Wall tray for a cabinet filter fan, 20,000 a year. It enters a 292 mm square cut-out from outside and holds in 1.5 to 3 mm sheet without tools, in other walls by screws. The unit's estimated 5.7 kg acts 60 mm behind the sheet.

Millimetres from the centre, z inward from the grille's plate:
- Grille: skirt leaves 318.9 square. Barbs 9.2 wide at x ±141.7 to 142.9, y ±74, z 23.5. Guides to z 18.5, at x ±125 above, ±105 below; it must not fit upside down. Drain grooves below, 14 wide, at x 0, ±50, ±125.
- Foam seal: 4 wide, 6 high, around 298x308.
- Filter mat: 285x277, z 8 to 20.
- Carrier: z 31.5, 288 square, corners notched from 137.75. Eight 3.5 screws at (±135.5, ±50), (±50, ±135.5). Rim steps in to y ±140.3 within x ±95.

Spray must drain; a 12 mm finger must not pass. Flame class V0.

The tray must grip thin sheet, seal against it and keep fingers off the fan. Injection-moulded PC-ABS V0 makes clips, tray and grid one piece; two slides form the clip treads.

- **Clips:** eight 36 mm wings at top and bottom reach 148.7 - 146 = 2.7 mm behind the sheet. The weight hangs inside the cabinet, so it presses the top edge on and pulls the bottom edge outward with 56 N x 0.06 m / 0.29 m = 12 N, or 3 N for each of the four bottom clips. The wall steps in behind each wing and stays closed against leaks.
- **Seal:** the treads lie 6 mm behind the flange, level with the foam's crest, so the sheet squeezes it by 25 to 50%. A 2.8 mm rib limits this.
- **Other walls:** four blind countersinks take screws.
- **Grid:** cells 11 mm wide at the rear and 11.4 mm at the front stop the finger.
- **Water:** the bottom slopes 1° forward to five grooves.
- **One way up:** two ribs at the top, at x ±105, block an inverted grille's guides.

CAD program (build123d, mm):

```python
"""Frame. Its z = 0 lies on the grille's plate; CATCH_AT, catch_z and weeps count from the grille's face, PLATE ahead of that."""

from math import radians, tan
from build123d import *

DRAFT = 1
LEAN = tan(radians(DRAFT))
ON_BASE = (Align.CENTER, Align.CENTER, Align.MIN)
FACE = 323
PLATE = 2.5
SKIRT_D = 5.5
CATCH_Y = 74
CATCH_W = 10
CATCH_AT = 26
LEDGE_X = 141.7
CATCH_ANGLE = 60  # to the pull, so that the grille holds a knock and yet levers off
KEY_X = 105
WEEPS, WEEP_W, WEEP_T = (-125, -50, 0, 50, 125), 14, 2  # one for each trough between the clips
TRAY, TRAY_WALL, TRAY_D, FLOOR = 291, 2.2, 31.5, 2.5
FLANGE, FLANGE_T = 318, 3
LUG, LUG_H = 7, 3.5
CELLS, CELL_PITCH, GRID_RIB, GRID_H = (20, 10), (13, 26), 2, 11.5  # too narrow for a finger
CLIP_ROOTS, CLIP_L, CLIP_H, CLIP_Y, CLIP_ROOM, RECESS_WALL = (44, 94), 36, 26, 143.1, 2.8, 1.3
ROOT_Y, TIP_Y = 145.3, 148.7  # a clip's tip reaches 2.7 behind the wall
STOP, STOP_R, STOP_T, STOP_H = (298, 308), 3, 1.5, 2.8  # the rib inside the gasket, which passes wide of clips and screws
GASKET_T = 6
TIE_X = 135.5
TIE_Y = 50
GRID = CELLS[0] * CELL_PITCH[0] + GRID_RIB
RECESS_W, RECESS_H = CLIP_L + CLIP_ROOM, 2 * (TRAY / 2 - CLIP_Y + CLIP_ROOM)
RECESSES = [(x * (root - RECESS_W / 2), y * TRAY / 2) for root in CLIP_ROOTS for x in (1, -1) for y in (1, -1)]
CLIP_SPAN = 2 * CLIP_ROOTS[-1] + 2


def pairs(x, y):
    """Eight places: two on each side of a square."""
    return [Rot(0, 0, side) * Pos(x, way * y) for side in range(0, 360, 90) for way in (1, -1)]


def weeps():
    """Slots between grille and flange, from the tray's bottom out through the skirt. They drain the mat, and take a screwdriver to lever the grille off."""
    with BuildPart() as slots:
        with BuildSketch(Plane.YZ):
            front, inner = PLATE - 0.5, TRAY_WALL + 1 - TRAY / 2
            Polygon((inner, front), (inner, front + WEEP_T), (-FLANGE / 2, front + WEEP_T), (-FLANGE / 2, SKIRT_D), (-FACE / 2 - 1, SKIRT_D), (-FACE / 2 - 1, front), align=None)
        weep = extrude(amount=WEEP_W / 2, both=True, mode=Mode.PRIVATE)
        with Locations(*[(x, 0) for x in WEEPS]):
            add(weep)
    return slots.part


def catch_z(x):
    """Depth at x of the slope on which barb and ledge meet."""
    return CATCH_AT + (x - LEDGE_X) / tan(radians(CATCH_ANGLE))


def in_quarters(shape):
    """The shape and its three mirror images about the two middle planes."""
    half = [shape, shape.mirror(Plane.YZ)]
    return half + [s.mirror(Plane.XZ) for s in half]


def wing_clip(root):
    """A ramp and one square tread, level with the gasket's crest."""
    tread, rear = FLANGE_T + GASKET_T, FLANGE_T + CLIP_H
    back = lambda z: (CLIP_Y + (z - FLANGE_T) * LEAN, z)
    with BuildPart() as clip:
        for x, y in ((root + 0.5, ROOT_Y), (root - 4, ROOT_Y), (root - CLIP_L, TIP_Y)):
            with BuildSketch(Plane.YZ.offset(x)):
                Polygon(back(tread - 0.1), (y, tread), (y, tread + 1.5), (ROOT_Y - 0.3, rear), back(rear), align=None)
        loft(ruled=True)
    return clip.part


def stop_grown(by):
    return [size + 2 * by for size in STOP]


def knock_outs():
    """Blind countersinks inside the gasket, which 3.5 mm self-drilling screws pierce."""
    with BuildPart() as sinks:
        with GridLocations(*stop_grown(-STOP_R), 2, 2):
            Cone(3.7, 1.7, 2, align=ON_BASE)
            Cone(1.9, 1.7, FLANGE_T + STOP_H - 1, align=ON_BASE)
    return sinks.part


def catch_window():
    """Opening in the floor under a ledge that the grille's barb snaps behind."""
    outer, top = TRAY / 2 - TRAY_WALL - 0.3, CATCH_AT - PLATE
    with BuildPart() as opening:
        with BuildSketch(Plane.XZ.offset(-CATCH_Y)):
            Polygon((LEDGE_X - 2.5, top), (LEDGE_X, top), (outer, catch_z(outer) - PLATE), (outer + 0.15, TRAY_D), (LEDGE_X - 2.7, TRAY_D), align=None)
        extrude(amount=CATCH_W, both=True)
        with BuildSketch(Plane.XY.offset(TRAY_D)):
            with Locations((0, CATCH_Y)):
                Rectangle(FACE, CATCH_W + 1)
        extrude(amount=-TRAY_D / 2, taper=DRAFT, mode=Mode.INTERSECT)
    return opening.part


def tray_room():
    """The mat's room; the wall steps in behind each clip and stays closed."""
    with BuildPart() as room:
        with BuildSketch():
            RectangleRounded(TRAY - 2 * TRAY_WALL, TRAY - 2 * TRAY_WALL, 1)
            with Locations(*RECESSES):
                Rectangle(RECESS_W + 2 * RECESS_WALL, RECESS_H + 2 * RECESS_WALL, mode=Mode.SUBTRACT)
            with Locations((KEY_X, TRAY / 2), (-KEY_X, TRAY / 2)):  # keys: the lower guides of a grille that is upside down butt on them
                Rectangle(RECESS_WALL, RECESS_H + 2 * RECESS_WALL, mode=Mode.SUBTRACT)
        extrude(amount=TRAY_D - FLOOR, taper=DRAFT)
    return room.part


floor = TRAY_D - FLOOR
back = TRAY - 2 * LEAN * (TRAY_D - FLANGE_T)
with BuildPart() as frame:
    with BuildSketch():
        RectangleRounded(FLANGE, FLANGE, 1.5)
    extrude(amount=FLANGE_T, taper=DRAFT)
    with BuildSketch(Plane.XY.offset(FLANGE_T)):
        RectangleRounded(TRAY, TRAY, 1.5)
    extrude(amount=TRAY_D - FLANGE_T + LUG_H, taper=DRAFT)
    with BuildSketch(Plane.XY.offset(TRAY_D)):  # leaves the four corner lugs
        Rectangle(back - 2 * TRAY_WALL, back - 2 * TRAY_WALL)
        Rectangle(back - 2 * LUG, FACE)
        Rectangle(FACE, back - 2 * LUG)
    extrude(amount=LUG_H, taper=-DRAFT, mode=Mode.SUBTRACT)
    add(tray_room(), mode=Mode.SUBTRACT)
    with BuildSketch(Plane.XY.offset(FLANGE_T)):
        with Locations(*RECESSES):
            Rectangle(RECESS_W, RECESS_H)
    extrude(amount=TRAY_D, taper=-DRAFT, mode=Mode.SUBTRACT)
    for root in CLIP_ROOTS:
        add(in_quarters(wing_clip(root)))
    with BuildSketch(Plane.XY.offset(FLANGE_T)):  # this rib places the gasket and limits its squeeze
        RectangleRounded(*STOP, STOP_R)
        Rectangle(*stop_grown(-STOP_T), mode=Mode.SUBTRACT)
        Rectangle(CLIP_SPAN + 4, FACE, mode=Mode.SUBTRACT)
        with GridLocations(*stop_grown(-STOP_R), 2, 2):
            Circle(STOP_R)
    extrude(amount=STOP_H)
    add(knock_outs(), mode=Mode.SUBTRACT)
    add(weeps().moved(Pos(0, 0, -PLATE)), mode=Mode.SUBTRACT)
    with BuildSketch(Plane.XY.offset(floor)):  # the slats press the mat on this grid, whose rim seals it
        Rectangle(GRID, GRID)
    extrude(amount=FLOOR - GRID_H, taper=DRAFT)
    with BuildSketch(Plane.XY.offset(TRAY_D)):
        Rectangle(*(pitch - GRID_RIB for pitch in CELL_PITCH))
    cell = extrude(amount=-GRID_H, taper=-DRAFT, mode=Mode.PRIVATE)
    with GridLocations(*CELL_PITCH, *CELLS):
        add(cell, mode=Mode.SUBTRACT)
    with Locations((0, 0, TRAY_D)):  # foot of the sprue
        Cone(3.2, 3, LUG_H, align=ON_BASE)
    with BuildSketch(Plane.XZ.offset(-CATCH_Y)):
        top = CATCH_AT - PLATE
        Polygon((LEDGE_X, top), (LEDGE_X + 0.05, top - 1), (LEDGE_X + 1.4, top - 5), (LEDGE_X + 1.4, catch_z(LEDGE_X + 1.4) - PLATE), align=None)
    add(in_quarters(extrude(amount=CATCH_W / 2, both=True, mode=Mode.PRIVATE)))
    add(in_quarters(catch_window()), mode=Mode.SUBTRACT)
    with Locations(*[Pos(0, 0, floor) * place for place in pairs(TIE_X, TIE_Y)]):
        Cylinder(2, FLOOR, align=ON_BASE, mode=Mode.SUBTRACT)

result = frame.part
```
